- Protects and anchors the lead where it leaves a small servo.
- Lead: three PVC-covered cores side by side, each 1.1 mm across.
- Datum: lead axis at the case's outer face.
- The window in the case is 4.7 mm wide and 2.4 mm high, split along a seam that closes on the part. The wall is 1.25 mm thick up to 1.0 mm above the lead axis, and 0.9 mm thick higher up.
- Behind the thicker wall the case is open. A space 6.6 x 4.2 mm and 1.0 mm deep, centred on the lead axis, is kept clear for the part; it has no side or back walls.
- Outside, the lead bends freely in any direction.
- A 20 N tug must not reach the solder joints inside.
- Dry use, 0 to 40 °C; 30,000 a year.

A separate sleeve would let the lead slide through it under the 20 N tug. I mould the part onto the lead in TPU, so that it bonds to the PVC along its whole length. The bond strength is still to be tested.

Inside the case, a 0.8 mm flange fills the outline of the clear space. It overlaps the window by about 0.9 mm all round. Only the thicker wall touches it, over some 10 mm², so the tug puts 2 MPa on that wall. The mould gate goes on this flange, where it is hidden.

The neck is 2.6 mm high in a 2.4 mm window, so closing the case squeezes it and stops it rattling. Outside, the body tapers over 3 mm from 5.6 x 3.4 to 4.5 x 2.3 mm. It gets more flexible towards the tip, which spreads the bend in the cores.

The part in CadQuery (millimetres):

```python
"""Grommet. Moulded onto the lead, and bonded to its PVC over the whole length. Its origin lies on the lead, in the case's outer face."""

import cadquery as cq

COVER_WALL = 1.25
CORE_D = 1.1
GROMMET_OUT, GROMMET_TIP, GROMMET_ROOT, GROMMET_R = 3.0, (4.5, 2.3), (5.6, 3.4), 0.9
GROMMET_WINDOW, GROMMET_FLANGE, GROMMET_FLANGE_T, NOTCH_R = (4.7, 2.4), (6.6, 4.2), 0.8, 0.5  # the flange takes a pull on the lead to the wall
GROMMET_NECK = (GROMMET_WINDOW[0], GROMMET_WINDOW[1] + 0.2)  # the case squeezes it


def rounded_rect(size, r):
    return cq.Sketch().rect(*size).vertices().fillet(r).reset()


root = rounded_rect(GROMMET_ROOT, GROMMET_R)
tip = rounded_rect(GROMMET_TIP, GROMMET_R).moved(cq.Location((0, 0, -GROMMET_OUT)))
body = (
    cq.Workplane("YZ")
    .placeSketch(root, tip)
    .loft()
    .faces("<X")
    .edges()
    .fillet(GROMMET_R / 2)
)

neck = cq.Workplane("YZ").placeSketch(rounded_rect(GROMMET_NECK, NOTCH_R)).extrude(COVER_WALL)
flange = (
    cq.Workplane("YZ")
    .workplane(offset=COVER_WALL)
    .placeSketch(rounded_rect(GROMMET_FLANGE, NOTCH_R))
    .extrude(GROMMET_FLANGE_T)
)
lead_slot = cq.Workplane("YZ").slot2D(3 * CORE_D, CORE_D).extrude(5, both=True)

result = body.union(neck).union(flange).cut(lead_slot)
```
